Design the joint plate between a robot's steering shaft and the load cell on its drive unit. The cell's top face, 332 mm above the ground, is the datum: it is 140 mm across and has four M10 threads, 16 mm deep, on a 104 mm circle. The shaft is 50 mm in diameter, on the same axis, and its bearing housing begins 46 mm above the cell. The wheel carries up to 10 kN and pushes with up to 2.4 kN at the ground, in any direction as it steers. It works in dirt and wet. One machine has one plate; we build 40 machines a year.

The wheel's thrust governs: 2.4 kN × 332 mm = 0.8 kN m at the joint. One bolt of an opposite pair then pulls 0.8 kN m / 104 mm = 7.7 kN, which an M10 takes easily.

The plate is a 12 mm disc of S355, 140 mm across like the cell, so the whole face is supported. The bolt's pull bends it over the 27 mm to the shaft: 208 N m. Only the shaft holds the plate there, so we count its 50 mm as the section's width: 173 MPa, about half of what S355 bears.

A 50.3 mm hole takes the shaft, which is welded in. Four 11 mm holes match the cell's threads. Between shaft and bolt heads about 18 mm stays free for the weld and a spanner. A 25 mm bolt reaches 13 mm into the thread.

Laser cutting makes the disc and all its holes at once; turning a flanged shaft from solid would waste most of a 140 mm bar. The weld draws the disc hollow, so its underside is then turned flat and square to the shaft. This may take up to 0.5 mm, which raises the stress to 189 MPa and is still safe.

The part in CadQuery (millimetres):

```python
"""Drive flange."""

import cadquery as cq

CLEAR = {3: 3.4, 4: 4.5, 5: 5.5, 6: 6.6, 8: 9, 10: 11, 12: 13.5, 16: 17.5, 20: 22}
JOURNAL_D = 50
DRIVE_FLANGE_D, DRIVE_FLANGE_T, DRIVE_BOLT_R = 140, 12, 52  # PCD 104, four M10

flange = (
    cq.Workplane("XY")
    .circle(DRIVE_FLANGE_D / 2)
    .circle((JOURNAL_D + 0.3) / 2)
    .polarArray(DRIVE_BOLT_R, 0, 360, 4)
    .circle(CLEAR[10] / 2)
    .extrude(DRIVE_FLANGE_T)
)

result = flange
```
